- Fixes a drone's landing leg under its frame plate. The same part must serve all four corners.
- Datum: where the leg's axis meets the plate's underside. x is level and outboard.
- Plate: 2.28 mm aluminium, with 4.5 mm holes at x = -14 and x = 3, each 16.5 mm either side. M4 x 8 screws come from above; nuts can't be reached.
- Leg: 18 mm tube, leaning 21° outward on its way down. A 4 mm cross bolt runs fore and aft, 24 mm down the axis. The leg must be replaceable.
- Worst landing: 268 N upward at the leg's foot, 184 mm outboard and 479 mm down.
- Mud, fertiliser and rinsing.
- Yearly need: 8,000.

The landing load turns the flange about its outboard edge, 14 mm out, with 268 x 170 = 46 N m. That pulls the two inboard screws with about 0.7 kN each, which M4 threads in 6 mm of A380 carry. So the flange is 6 mm thick and tapped right through, and needs no nuts.

A slanted socket under a level flange would be awkward to mill from solid. Die casting gives it directly: the die opens along the leg's axis and parts on the slanted flange face.

The socket reaches 40 mm down the leg and tapers from about 26 to 24 mm outside. Its cored bore is reamed to 18.1 mm, so the tube slides in and out. The 4.1 mm cross hole runs fore and aft, where the leg's outward bending stresses it least.

The part is symmetrical fore and aft, so turning it round serves the other side. Paint covers it, except on seats and threads.

The part in FreeCAD (millimetres):

```python
"""Leg socket. The origin is the brief's datum, but z runs up the leg's axis, 21 degrees off plumb; the brief's level x is LEVEL here."""

import math
import FreeCAD as App
import Part
from FreeCAD import Vector

SIDES = (-1, 1)
DIE_DRAFT = 1.5  # on die castings
CROSS_HOLE = 4.1  # close on the M4 bolts that pin the tubes; their locknuts are only drawn snug
FITTING_D = 25
FITTING_BORE = 18.1
LEG_LEAN = 21
LEAN = math.radians(LEG_LEAN)
LEG_SOCKET_L, LEG_SOCKET_BOLT = 40, 24
FLANGE, FLANGE_SHIFT = (32, 44, 6), -3
FLANGE_SCREWS = [(x, y * 16.5) for x in (-14, 3) for y in SIDES]
UP, DOWN = Vector(0, 0, 1), Vector(0, 0, -1)
OVERRUN = 1  # of the drills, past the faces they go through


def slope(degrees):
    return math.tan(math.radians(degrees))


def across(at, way, outer, d=CROSS_HOLE):
    """A hole right through something round that is outer across."""
    return Part.makeCylinder(d / 2, outer, at - way * (outer / 2), way)


def rounded_rectangle(length, width, radius, x, z):
    """A level wire, centred on (x, 0, z)."""
    a, b = length / 2 - radius, width / 2 - radius
    corners = [
        Part.makeCircle(radius, Vector(x + i * a, j * b, z), UP, start, start + 90)
        for i, j, start in ((1, 1, 0), (-1, 1, 90), (-1, -1, 180), (1, -1, 270))
    ]
    edges = []
    for n, corner in enumerate(corners):
        following = corners[(n + 1) % 4]
        edges += [corner, Part.makeLine(corner.Vertexes[-1].Point, following.Vertexes[0].Point)]
    return Part.Wire(edges)


PLUMB = Vector(math.sin(LEAN), 0, math.cos(LEAN))  # straight up, and level outward, as a leg sees them
LEVEL = Vector(math.cos(LEAN), 0, -math.sin(LEAN))
FLANGE_FACE = App.Placement(Vector(0, 0, 0), App.Rotation(Vector(0, 1, 0), LEG_LEAN))


def leg_socket_casting():
    length, width, thick = FLANGE
    depth = length + thick
    inset = depth * slope(DIE_DRAFT)
    top = rounded_rectangle(length + 2, width + 1.5, 5, FLANGE_SHIFT, length / 2)
    bottom = rounded_rectangle(
        length + 2 - 2 * inset, width + 1.5 - 2 * inset, 5 - inset, FLANGE_SHIFT, length / 2 - depth
    )
    flange = Part.makeLoft([top, bottom], True, True)

    above = Part.makeBox(100, 100, 50, Vector(-50, -50, 0)).transformed(FLANGE_FACE.toMatrix())
    below = Part.makeBox(100, 100, 50, Vector(-50, -50, -thick - 50)).transformed(FLANGE_FACE.toMatrix())

    socket_l = LEG_SOCKET_L + thick
    foot = (FITTING_D + 1) / 2
    socket = Part.makeCone(foot, foot - socket_l * slope(1), socket_l, Vector(0, 0, thick), DOWN)
    return flange.cut(below).fuse(socket).cut(above).removeSplitter()


LEG_SOCKET_HOLES = [
    Part.makeCylinder(FITTING_BORE / 2, LEG_SOCKET_L + 5 + OVERRUN, Vector(0, 0, -LEG_SOCKET_L - OVERRUN), UP),
    across(Vector(0, 0, -LEG_SOCKET_BOLT), Vector(0, 1, 0), FITTING_D + 1),
]
for x, y in FLANGE_SCREWS:
    at = LEVEL * x + Vector(0, y, 0) + PLUMB * OVERRUN
    LEG_SOCKET_HOLES.append(Part.makeCylinder(4 / 2, FLANGE[2] + 2 * OVERRUN, at, PLUMB * -1))

part = leg_socket_casting()
for hole in LEG_SOCKET_HOLES:
    part = part.cut(hole)

result = part
Part.show(result)
```
